An armour shell covers the left thigh of a stage figure. It has to be held off the round steel leg inside it, by one piece.

Datum: the ankle pin, on the leg's axis; x to the figure's left, y to the rear, z up.

The leg is 76.2 mm in diameter. It has M5 threads at z = 529 and 624, facing forward and inward, 42 degrees from straight ahead. The screws are 12 mm long, and the wall is 6.35 mm.

The shell's inside passes through four fixing points, each with a 3.5 x 13 mm tapping screw from outside:
- in front: (8, -62, 529) and (13, -62, 624);
- on the inner side: about (-54, -4, 532) and (-52, -4, 627).

It carries the shell and an occasional knock. The shell comes off for service. Three a year.

The four points lie at different distances from the leg, because the shell leans. A printed PA12 piece can give each its own post and angle, so the shell isn't forced into shape.

The body is a curved plate, 4 mm thick and 123 mm tall, that wraps about 130 degrees of the tube. This covers the front and the inner side, and lets it go on from the front without threading it over the leg. Two 5.5 mm holes lie between the rows of posts, where a key can reach them. Through 4 mm of plastic the M5 screws still fill the tube's wall.

The posts are 12 mm thick and run straight into the plate. On the inner side there is only about 15 mm between tube and shell, so the pilot holes stop at 12 mm. Each post tapers to a 6 mm face under the shell.

The part in build123d (millimetres):

```python
"""Left thigh saddle."""

import math
from bisect import bisect
from collections import namedtuple
from functools import cache
from itertools import accumulate
from build123d import *

X, Y, Z = Vector(1, 0, 0), Vector(0, 1, 0), Vector(0, 0, 1)
BOTH = (1, -1)
CLEAR = {2: 2.4, 2.5: 2.9, 3: 3.4, 4: 4.5, 5: 5.5, 6: 6.6, 8: 9, 10: 11}  # ISO 273 medium
LEAD_IN = 0.3
TUBE_D = 76.2
WALL = 2.4
CHEST_ROWS = [(10, 150, 124, 2.4), (60, 168, 136, 2.6), (130, 178, 139, 2.8), (195, 180, 138, 2.8), (230, 181, 149, 2.8), (275, 183, 152, 2.7),
              (330, 186, 138, 2.7), (375, 188, 110, 2.8), (405, 187, 80, 3), (424, 160, 52, 3), (436, 110, 28, 2.6), (440, 62, 14, 2.2)]
BACK_ROWS = [(40, 164, 96, 3.2), (130, 178, 106, 3.4), (230, 181, 114, 3.3), (300, 184, 114, 3), (365, 188, 98, 2.9), (405, 187, 70, 3),
             (424, 160, 46, 3), (436, 110, 26, 2.6), (440, 62, 14, 2.2)]
PELVIS_ROWS = [(-68, 150, 98, 2), (-20, 178, 122, 2.1), (25, 198, 134, 2.3), (70, 208, 140, 2.5), (110, 204, 140, 2.5), (135, 200, 134, 2.6), (165, 184, 118, 2.6)]
SEAT_ROWS = [(-40, 170, 100, 2.4), (25, 198, 124, 2.6), (70, 208, 130, 2.7), (110, 204, 130, 2.7), (135, 200, 128, 2.7), (165, 184, 120, 2.7)]
V_RIDGE = (18, 70, 115, 5)  # height in the middle, rise, half span, how far it stands out
CHEST_MOUNTS = [(s * x, z) for s in BOTH for x, z in ((112, 160), (58, 268))]
BACK_MOUNTS = [(s * x, z) for s in BOTH for x, z in ((60, 183), (90, 320))]
PELVIS_MOUNTS = [(s * x, z) for s in BOTH for x, z in ((120, 50), (24, 95))]
SEAT_MOUNTS = [(s * x, z) for s in BOTH for x, z in ((120, 45), (120, 110))]
Greave = namedtuple("Greave", "z lean radius flank rows trim plate rivets mounts side_plates")
GREAVE_BACK, GREAVE_INNER = 55, -58
GREAVES = {  # rows: height, reach of the inner wing, flare of the cuff
    "thigh": Greave(384, 3, 62, 62, [(-10, 64, 0), (90, 68, 0), (220, 78, 0), (320, 84, 0), (362, 86, 3)],
                    [(62, -14, 7), (112, 190), (85, 352, 5), (-110, 340), (-110, 130), (-34, 70, 60), (24, 48, 50)],
                    [(2, 84, 30), (34, 110, 60), (52, 250, 120), (46, 304, 22), (-4, 300, 56), (-54, 232, 80), (-52, 130, 70), (-34, 88, 30)],
                    [(36, 272), (-38, 226), (-28, 112), (18, 116)], (145, 240),
                    [[(26, 26, 3), (88, 136, 6), (90, 250, 3), (36, 128, 20)]]),
    "shin": Greave(10, 0, 56, 72, [(-10, 68, 8), (12, 66, 6), (48, 60, 0), (200, 65, 0), (290, 67, 0), (360, 69, 0)],
                   [(-95, 0), (72, 0, 6), (68, 50, 40), (90, 230), (74, 300, 40), (56, 356, 8), (22, 308, 50), (-25, 292, 60), (-95, 302)],
                   [(-30, 62, 22), (34, 62, 22), (48, 170, 150), (46, 278, 22), (0, 276, 40), (-50, 200, 70), (-48, 110, 120)],
                   [(32, 252), (-36, 190), (-24, 82), (24, 82)], (125, 220),
                   [[(14, 236, 4), (64, 206, 4), (56, 282, 20), (18, 322, 4)], [(14, 80, 4), (44, 70, 4), (66, 196, 4), (14, 226, 4)]]),
}
SADDLE_ANGLE, SADDLE_T = -42, 4


def rounded(corners):
    """A face from corners (u, v) or (u, v, radius)."""
    points, runs = [Vector(*c[:2]) for c in corners], []
    for k, (corner, p) in enumerate(zip(corners, points)):
        a, b = (points[k - 1] - p).normalized(), (points[(k + 1) % len(points)] - p).normalized()
        radius, half = corner[2] if len(corner) > 2 else 0, math.radians(a.get_angle(b)) / 2
        back = radius / math.tan(half)
        runs.append((p + a * back, p + (a + b).normalized() * (radius / math.sin(half) - radius), p + b * back) if radius else (p,))
    edges = []
    for run, following in zip(runs, runs[1:] + runs[:1]):
        edges += [Edge.make_three_point_arc(*run)] if len(run) == 3 else []
        edges += [Edge.make_line(run[-1], following[0])] if (run[-1] - following[0]).length > 1e-6 else []
    return Face(Wire(edges))


def disc(d, u=0, v=0):
    return Face(Wire.make_circle(d / 2, Plane((u, v, 0))))


def polar(radius, angle):
    return radius * math.cos(math.radians(angle)), radius * math.sin(math.radians(angle))


def prism(axis, face, a, b):
    """A face drawn in (y, z), (x, z) or (x, y), drawn out along "x", "y" or "z" from a to b."""
    plane, way = {"x": (Plane.YZ, X), "y": (Plane.XZ, Y), "z": (Plane.XY, Z)}[axis]
    return Solid.extrude(Pos(way * a) * (plane * face), way * (b - a))


def pad(axis, face, a, b):
    add(prism(axis, face, a, b))


def cut(axis, face, a=-500, b=500):
    add(prism(axis, face, a, b), mode=Mode.SUBTRACT)


def trim(axis, face):
    add(prism(axis, face, -900, 900), mode=Mode.INTERSECT)


def turned(*profile):
    """A solid of revolution about z from corners (radius, z)."""
    return Solid.revolve(Plane.XZ * rounded(profile), 360, Axis.Z)


def spot(point, z=Z, x=None):
    return Plane(origin=point, z_dir=z, x_dir=x).location


def sink(kind, points, along, d, depth, pitch=0):
    """Holes that start at points and run along a direction. A seat is reamed, and has a flat floor."""
    core, deeper = {"tap": (d - pitch, 3 * pitch), "ream": (d - 0.1, 1), "seat": (d - 0.2, 0.5)}.get(kind, (d, 0))
    depth -= deeper * (kind == "seat")
    mouth = [(d / 2 + LEAD_IN, -0.5), (d / 2 + LEAD_IN, 0), (d / 2, LEAD_IN)] if kind in ("ream", "seat") and d >= 4 else [(d / 2, -0.5)]
    pilot = [(core / 2, depth), (core / 2, depth + deeper)] if deeper else []
    tool = turned((0, -0.5), *mouth, (d / 2, depth), *pilot, (0, depth + deeper + 0.3 * core * (kind not in ("flat", "seat"))))
    add([spot(p, along) * tool for p in points], mode=Mode.SUBTRACT)


def drill(points, along, d, depth):
    sink("drill", points, along, d, depth)


def even(rows, count=24):
    """Rows at even steps, on curves that pass through the given ones and never overshoot."""
    steps = [math.hypot(b[0] - a[0], max(abs(v - u) for u, v in zip(a[1:], b[1:]))) for a, b in zip(rows, rows[1:])]
    rates = [[(v - u) / h for u, v in zip(a, b)] for a, b, h in zip(rows, rows[1:], steps)]
    slopes = [rates[0], *([2 * p * q / (p + q) if p * q > 0 else 0 for p, q in zip(a, b)] for a, b in zip(rates, rates[1:])), rates[-1]]
    starts, out = [0, *accumulate(steps)], []
    for i in range(count):
        s = i * starts[-1] / (count - 1)
        k = min(bisect(starts, s), len(steps)) - 1
        t, h = (s - starts[k]) / steps[k], steps[k]
        out.append([(1 + 2 * t) * (1 - t) ** 2 * a + t * (1 - t) ** 2 * h * p + t * t * (3 - 2 * t) * b + t * t * (t - 1) * h * q
                    for a, b, p, q in zip(rows[k], rows[k + 1], slopes[k], slopes[k + 1])])
    return out


def arch(half, height, fullness, lean=0.0, count=20):
    """Points (across, up) at even steps over a half oval whose sides lean in."""
    fine = []
    for k in range(401):
        c, rise = math.cos(k * math.pi / 400), math.sin(k * math.pi / 400) ** (2 / fullness) if 0 < k < 400 else 0
        fine.append(complex((half - lean * height * rise) * math.copysign(abs(c) ** (2 / fullness), c), height * rise))
    run = [0, *accumulate(abs(b - a) for a, b in zip(fine, fine[1:]))]
    spots = [(bisect(run, s) - 1, s) for s in (run[-1] * k / count for k in range(1, count))]
    points = [fine[0], *(fine[i] + (fine[i + 1] - fine[i]) * (s - run[i]) / (run[i + 1] - run[i]) for i, s in spots), fine[-1]]
    return [(p.real, p.imag) for p in points]


def bow(points):
    """A spline, closed by its chord."""
    points = [Vector(p) for p in points]
    ends = [points[1] - points[0], points[-1] - points[-2]]
    return Wire([Edge.make_spline(points, ends, parameters=list(range(len(points))), scale=False), Edge.make_line(points[-1], points[0])])


def v_ridge(x, z):
    low, rise, span, height = V_RIDGE
    line = low + rise * math.sin(min(abs(x) / span, 1) * math.pi / 2) ** 2
    return height * math.exp(-((z - line) / 20) ** 2)


def greave_section(g, z, wing, flare):
    """Inner wing, round front and flat outer flank of a left leg shell."""
    radius = g.radius + flare
    front = [Vector(*polar(radius, GREAVE_INNER + (g.flank - GREAVE_INNER) * k / 10 - 90)) for k in range(11)]
    end, knee = Vector(-wing, GREAVE_BACK), front[0] - Vector(*polar(0.9 * (wing + front[0].X), GREAVE_INNER))
    inner = Edge.make_bezier(end, knee, front[0])
    flank = Vector(*polar((GREAVE_BACK - front[-1].Y) / math.sin(math.radians(g.flank)), g.flank))
    return [(p.X, p.Y, z) for p in [*(inner @ (k / 7) for k in range(7)), *front, *(front[-1] + flank * k / 6 for k in range(1, 7))]]


@cache
def sections(name):
    """The sections of the pattern over which a shell is formed."""
    if name in GREAVES:
        return [greave_section(GREAVES[name], *row) for row in even(GREAVES[name].rows)]
    rows, way = {"chest": (CHEST_ROWS, -1), "back": (BACK_ROWS, 1), "pelvis": (PELVIS_ROWS, -1), "seat": (SEAT_ROWS, 1)}[name]
    return [[(x, way * (y + (name == "pelvis") * v_ridge(x, z) * y / depth), z) for x, y in arch(half, depth, fullness, 0.07, 28)]
            for z, half, depth, fullness in even(rows, 36 if name in ("chest", "back") else 22)]


def skin_of(solid):
    return solid.faces().filter_by(GeomType.BSPLINE).sort_by(SortBy.AREA)[-1]


@cache
def pattern_face(name):
    return skin_of(Solid.make_loft([bow(s) for s in sections(name)]))


def hit(face, point, way):
    """Where a ray from a point inside meets a face: a place whose z points outward."""
    at, normal = max(face.find_intersection_points(Axis(point, way)), key=lambda found: found[0].dot(way))
    return spot(at, normal if normal.dot(way) > 0 else -normal)


def normal_of(place):
    return Plane(place).z_dir


@cache
def mounts(name):
    """Where the screws of a formed shell meet its inside."""
    if name in GREAVES:
        return [hit(pattern_face(name), (0, -4, z), way) for way in (-Y, -X) for z in GREAVES[name].mounts]
    points, way = {"chest": (CHEST_MOUNTS, -Y), "back": (BACK_MOUNTS, Y), "pelvis": (PELVIS_MOUNTS, -Y), "seat": (SEAT_MOUNTS, Y)}[name]
    return [hit(pattern_face(name), (x, 0, z), way) for x, z in points]


def screw_holes(places, wall=WALL, d=4):
    for place in places:
        drill([(place * Pos(0, 0, wall)).position], -normal_of(place), d, wall + 1)


def strut(a, b, d=10):
    return Solid.make_cylinder(d / 2, (Vector(b) - a).length, Plane(origin=a, z_dir=Vector(b) - a))


def posts(places, roots=None, length=20, d=9):
    """Screw posts under a shell, each on a strut from its root."""
    r = d / 2 + 1.5
    for k, place in enumerate(places):
        if roots:
            add(strut(roots[k], (place * Pos(0, 0, r - length)).position, d))
        add(place * turned((0, -0.08), (3, -0.08), (r, 3 - r), (r, -length), (0, -length)))


def post_pilots(places):
    for place in places:
        drill([place.position], -normal_of(place), 2.8, 12)


def greave_place(name, s):
    return Pos(0, 0, GREAVES[name].z) * Rot(0, s * GREAVES[name].lean, 0)


def saddle_screws(name, s=1):
    """On the leg tube's skin."""
    way = Vector(*polar(1, s * SADDLE_ANGLE - 90))
    return [spot(way * TUBE_D / 2 + Z * (GREAVES[name].z + z), way) for z in GREAVES[name].mounts]


@cache
def saddle(name):
    """Holds a leg shell off its tube"""
    g, places = GREAVES[name], [greave_place(name, 1) * place for place in mounts(name)]
    low, high = g.z + g.mounts[0] - 14, g.z + g.mounts[1] + 14
    with BuildPart() as piece:
        pad("z", disc(TUBE_D + 2 * SADDLE_T), low, high)
        trim("z", rounded([(0, 0), (-60, 12), (-60, -60), (36, -60)]))
        posts(places, length=34)
        cut("z", disc(TUBE_D), 0, 900)
        post_pilots(places)
        screw_holes(saddle_screws(name), SADDLE_T, CLEAR[5])
    return piece.part


result = saddle('thigh')
```
